- Joins a drone's leg to its skid, and is what the aircraft stands on.
- Datum: where the two axes cross, at a right angle.
- Skid: a 22 mm tube that runs straight through and stays in for good. Its end caps are 26 across and should not take the weight.
- Leg: a 22 mm tube from above, which must come out for repair. It ends 14 above the datum.
- A screwed collar of 26 bore, 10 wide, is available to grip the leg.
- On the ground the leg leans 10° from upright, across the skid.
- Load: 233 N at a 2.5 g landing, on grass or tarmac.
- 120 a year.

Everything here but the skid's hole and a slit is round about the leg's axis, so it is turned from 6061-T6. The cross hole and slit are milled afterwards.

The body is 29 mm across, which leaves 3.5 mm beside the skid tube. That tube is bonded in a 22.06 mm hole. The leg slides 32 mm deep into its own bore and rests on a floor at 14 mm, so landing loads go through metal and not through the clamp. Above the body, a nose of 26 mm takes the collar. A slit, 1.5 mm wide and 17 mm deep, lets the nose close on the tube.

The foot ends 13 mm below the skid's axis. With the leg leaning 10°, its rim reaches 14.2 mm, past the caps' 13. Only 2 mm of metal lies straight under the skid tube, but on tarmac it is the rim that touches and wears. There the metal is √(8² + 13²) − 11.03 = 4.2 mm thick. The caps touch after 14.2 − 13 = 1.2 mm of wear, so the skid is changed with its tees once 1 mm has gone.

The part in FreeCAD (millimetres):

```python
"""Skid tee."""

import FreeCAD as App
import Part
from FreeCAD import Vector

LEAD_IN = 0.5
GLUE = 0.06
SLIT = 1.5
LEG_D = 22
NOSE_D = 26
TEE_FLOOR = 14
TEE_END = 46
NOSE_SLIT = 17
DOWN = Vector(0, 0, -1)
BACK = Vector(0, 1, 0)


def drill(shape, d, at, way, depth):
    return shape.cut(Part.makeCylinder(d / 2, depth, at, way))


def seat(shape, d, at, way, depth):
    """A bore with a lead-in at its mouth."""
    shape = drill(shape, d, at, way, depth)
    return shape.cut(Part.makeCone(d / 2 + LEAD_IN, d / 2 - LEAD_IN, 2 * LEAD_IN, at, way))


def block(xs, ys, zs):
    return Part.makeBox(xs[1] - xs[0], ys[1] - ys[0], zs[1] - zs[0], Vector(xs[0], ys[0], zs[0]))


def lathe(*points):
    """Revolves the half section (radius, z) about z."""
    corners = [Vector(r, 0, z) for r, z in points]
    section = Part.Face(Part.makePolygon(corners + corners[:1]))
    return section.revolve(Vector(0, 0, 0), Vector(0, 0, 1), 360)


part = lathe((0, -13), (8, -13), (14.5, -11.5), (14.5, 18), (NOSE_D / 2, 22), (NOSE_D / 2, TEE_END - 0.3), (NOSE_D / 2 - 0.3, TEE_END), (0, TEE_END))
part = seat(part, LEG_D, Vector(0, 0, TEE_END), DOWN, TEE_END - TEE_FLOOR)
part = drill(part, LEG_D + GLUE, Vector(0, -20, 0), BACK, 40)
part = part.cut(block((-NOSE_D, NOSE_D), (-SLIT / 2, SLIT / 2), (TEE_END - NOSE_SLIT, TEE_END)))

result = part.removeSplitter()
Part.show(result)
```
